Between a 400 V coil and the earthed steel tooth it is wound on, something must insulate one side of the slot. That is this part; there are two to a tooth, 120,000 a year.

The tooth is 7 wide and its stack 58 long. From the motor's axis, its straight flank runs from radius 24.5 to 34. At the inner end the tip flares out at 49° for 2.3 mm. At the outer end a flat yoke runs square to the flank for 5.6 mm, up to the plane midway to the next tooth, where a 0.25 mm separator stands. Plastic caps continue the tooth's outline beyond both ends of the stack, 3.5 mm high under the wire. Every tenth of a millimetre here is lost to copper. At rated speed the motor's skin may come close to 130 °C, and the winding, whose heat leaves through it, runs hotter. It is later potted in epoxy.

Thin film takes the least room from the copper, so the liner is 0.25 mm PET, sheared from a roll slit 62 wide and creased hot over a form. The flat blank is a plain rectangle, so it needs neither a laser nor a cutting die.

It follows the slot in four strips. A 2.6 wing covers the flared tip and passes the steel's edge by 0.3. The next strip covers the 9.5 mm flank. A leg of 5.5 covers the yoke and stops at the separator. The last 3 mm fold back over the coil beside the separator, so no wire at the yoke can reach the steel past the leg's edge.

The liner is 62 long, 2 more than the stack at each end. There it laps the caps, and no straight gap is left between wire and steel. The creases have a small radius so that the film doesn't crack.

130 °C is about the usual limit of PET film, and the winding runs above it, so PET falls short. Before the liner is made, the film must change to PEN of the same 0.25 mm, which is good for about 155 °C, and a heat-ageing test in the resin must confirm it.

CAD program (CadQuery, mm):

```python
"""Slot liner. Lines the slot on the +y side of a tooth, whose stack runs from z = 0 up: wing, floor, leg and flap."""

import math
import cadquery as cq

TEETH = 12
STACK_L = 58
TOOTH_W, YOKE_X, TIP_X, TIP_W, TIP_EDGE_X = 7, 34, 24.5, 10.4, 23
FILM_T, LINER_LAP = 0.25, 2  # slot liners and phase separators; a liner runs on over the cap at both ends
LINER_WING, LINER_FLAP = 2.6, 3  # along the tooth's tip, and folded over the coil beside the separator
HALF_PITCH = 180 / TEETH


def slope(degrees):
    return math.tan(math.radians(degrees))


def polar(radius, degrees):
    return cq.Vector(radius * math.cos(math.radians(degrees)), radius * math.sin(math.radians(degrees)))


def upright_at(points):
    return lambda e: any(math.hypot(e.Center().x - p.x, e.Center().y - p.y) < 0.01 for p in points)


TIP_SLOPE = math.degrees(math.atan2((TIP_W - TOOTH_W) / 2, TIP_X - TIP_EDGE_X))
LINER_YOKE = YOKE_X * slope(HALF_PITCH) - 0.6 * FILM_T - TOOTH_W / 2  # the liner's leg along the yoke ends at the separator

tip = cq.Vector(TIP_X, TOOTH_W / 2)
root = cq.Vector(YOKE_X, TOOTH_W / 2)
top = cq.Vector(YOKE_X, TOOTH_W / 2 + LINER_YOKE)
outer = [tip + polar(LINER_WING, 180 - TIP_SLOPE), tip, root, top, top - polar(LINER_FLAP, HALF_PITCH)]

# the film's inner side: each point moves in along the bisector of the headings before and after it
headings = [-TIP_SLOPE, 0, 90, 180 + HALF_PITCH]
inner = [
    p + polar(FILM_T / math.cos(math.radians((b - a) / 2)), (a + b) / 2 + 90)
    for p, a, b in zip(outer, headings[:1] + headings, headings + headings[-1:])
]

liner = (
    cq.Workplane("XY")
    .workplane(offset=-LINER_LAP)
    .polyline(outer + inner[::-1])
    .close()
    .extrude(STACK_L + 2 * LINER_LAP)
)
liner = liner.edges("|Z").filter(upright_at(inner[1:-1])).fillet(FILM_T)
liner = liner.edges("|Z").filter(upright_at(outer[1:-1])).fillet(2 * FILM_T)

result = liner
```
